- Job: close the top of a 25 mm air cylinder, guide its turning rod and hold the pin that steers it. Heights are from the face that stops the piston.
- Body: 27 mm seat; a snap ring of 24.5 mm inside diameter holds the cover down at height 24.
- Rod: 12 mm. Its groove rises to height 36 and must not reach the seal.
- Bought parts: bush 12 × 14 × 20, U-cup 12 × 18 × 4, wiper 12 × 18 with a 3 mm case, O-ring 24 × 1.5.
- Steering pin: 4 mm, at height 9.2 in front. Its tip stands 2.8 mm from the axis and the underside of its 7 mm head 10.5 mm from it. A set screw presses on the head.
- Air arrives in front at height 17.5 and must reach the piston.
- Arm: comes down to height 52.5.
- Loads: 13 N·m of bending, 491 N from the piston; 10 bar.
- 1,500 a year.

The seal has to sit above the groove, and that decides the height. With the boss ending at 49.5, the seal's recess starts at 40, about 4 mm above the groove. The wiper's lip still clears the arm.

Spigot and boss are one piece, turned from 6061-T6 bar and anodised, so bush, seal and wiper seats share an axis. The boss is 23 mm across and passes through the snap ring, which bears on the shoulder at height 24.

The bush goes in from below, through a 14.3 mm relief, and sits from 17.5 to 37.5.

One milled flat, 3 mm inside the seat wall, does two jobs. It leads air from the port down to the piston, and it seats the pin's head at 10.5 mm from the axis. It stops at height 18.6, below the O-ring groove, so the seal runs on a whole ring.

The part in FreeCAD (millimetres):

```python
"""Rod cover 25. Spigot and boss in one; z = 0 is the face that stops the piston."""

import FreeCAD as App
import Part
from FreeCAD import Vector

EDGE = 0.3  # broken edge
CHAMFER = 0.5
SQUARE_EDGE = 0.2  # an edge that lies against a retaining ring or a narrow step
SNAP_LAND = 1.3
SNAP_T = 1.2
SPIGOT_PLAY = 0.08
GLAND_DEPTH = 1.2
GLAND_WIDTH = 2
END_PAD = 1
GLAND_LAND = 1.7  # the spigot is whole for this much above and below its O-ring
COVER_FLAT = 3  # one flat down the spigot is the air way and the seat of the guide pin's head
ROD_GAP = 0.5  # cover to rod, on diameter
SEAL_SECTION = 3  # radial room of wiper and rod seal
WIPER_SEAT = 3
ROD_SEAL_DEPTH = 5
ROD_SEAL_GROOVE = 4.5
BUSH_DEPTH = 12
BUSH_WALL = 1
BUSH_RELIEF = 0.3
BOSS_CHAMFER = 1
SCREW_OFFSET = 0.3  # its axis lies above the pin's by more than the heights can stray, so its point always lifts
PISTON_H = 11
PISTON_HUB = 3.5
SPACER_T = 3
BUMPER_T = 2.5
BUMPER_SEAT = 1


class BORE_25:
    """A row of the size table with what follows from it. Heights (_z) are above the base, released."""
    length = 77
    screw_z = 60
    boss = 23
    boss_h = 23
    rod = 12
    swing_stroke = 12
    clamp_stroke = 10
    seat_depth = 7
    bush_l = 20
    pin = 4
    seat = 27

    stroke = swing_stroke + clamp_stroke
    piston_z = seat_depth + END_PAD + BUMPER_T - BUMPER_SEAT + stroke
    spacer_z = piston_z + PISTON_H + PISTON_HUB
    shoulder_z = spacer_z + SPACER_T - BUMPER_SEAT
    cover_z = shoulder_z + BUMPER_T
    snap_z = length - SNAP_LAND - SNAP_T
    gland_z = snap_z - GLAND_LAND - GLAND_WIDTH / 2
    flat_z = gland_z - GLAND_WIDTH / 2 - GLAND_LAND
    pin_z = screw_z - SCREW_OFFSET
    boss_z = length + boss_h
    bush_z = boss_z - BUSH_DEPTH - bush_l
    cover_flat = seat / 2 - COVER_FLAT  # from the rod's axis


def half_section(*points):
    """The face of a round piece, from (radius, height) corners."""
    corners = [Vector(r, 0, z) for r, z in points]
    return Part.Face(Part.makePolygon(corners + corners[:1]))


s = BORE_25

spigot, boss = (s.seat - SPIGOT_PLAY) / 2, s.boss / 2
flat, snap, gland, top, bush = (z - s.cover_z for z in (s.flat_z, s.snap_z, s.gland_z, s.boss_z, s.bush_z))
clear, seal, bush_seat = (s.rod + ROD_GAP) / 2, s.rod / 2 + SEAL_SECTION, s.rod / 2 + BUSH_WALL
relief = bush_seat + BUSH_RELIEF / 2

cover = half_section(
    (0, 0), (spigot - EDGE, 0), (spigot, EDGE), (spigot, snap - SQUARE_EDGE), (spigot - SQUARE_EDGE, snap), (boss, snap),
    (boss, top - BOSS_CHAMFER), (boss - BOSS_CHAMFER, top), (0, top),
).revolve(Vector(0, 0, 0), Vector(0, 0, 1), 360)

# O-ring groove and flat
groove_r = s.seat / 2 - GLAND_DEPTH
groove = half_section(
    (groove_r, gland - GLAND_WIDTH / 2), (s.seat / 2, gland - GLAND_WIDTH / 2),
    (s.seat / 2, gland + GLAND_WIDTH / 2), (groove_r, gland + GLAND_WIDTH / 2),
).revolve(Vector(0, 0, 0), Vector(0, 0, 1), 360)
cover = cover.cut(groove)
cover = cover.cut(Part.makeBox(s.seat, COVER_FLAT, flat, Vector(-s.seat / 2, -s.cover_flat - COVER_FLAT, 0)))

# Bush seat, rod seal groove and wiper seat
bore = half_section(
    (0, 0), (relief + CHAMFER, 0), (relief, CHAMFER), (relief, bush - CHAMFER), (bush_seat, bush),
    (bush_seat, top - BUSH_DEPTH), (clear, top - BUSH_DEPTH),
    (clear, top - ROD_SEAL_DEPTH - ROD_SEAL_GROOVE), (seal, top - ROD_SEAL_DEPTH - ROD_SEAL_GROOVE),
    (seal, top - ROD_SEAL_DEPTH), (clear, top - ROD_SEAL_DEPTH),
    (clear, top - WIPER_SEAT), (seal, top - WIPER_SEAT), (seal, top - EDGE), (seal + EDGE, top), (0, top),
).revolve(Vector(0, 0, 0), Vector(0, 0, 1), 360)
cover = cover.cut(bore)

# Guide pin's seat
pin_seat = Vector(0, -s.cover_flat, s.pin_z - s.cover_z)
cover = cover.cut(Part.makeCone(s.pin / 2 + EDGE, s.pin / 2, EDGE, pin_seat, Vector(0, 1, 0)))
cover = cover.cut(Part.makeCylinder(s.pin / 2, s.cover_flat, pin_seat, Vector(0, 1, 0)))

result = cover
Part.show(result)
```
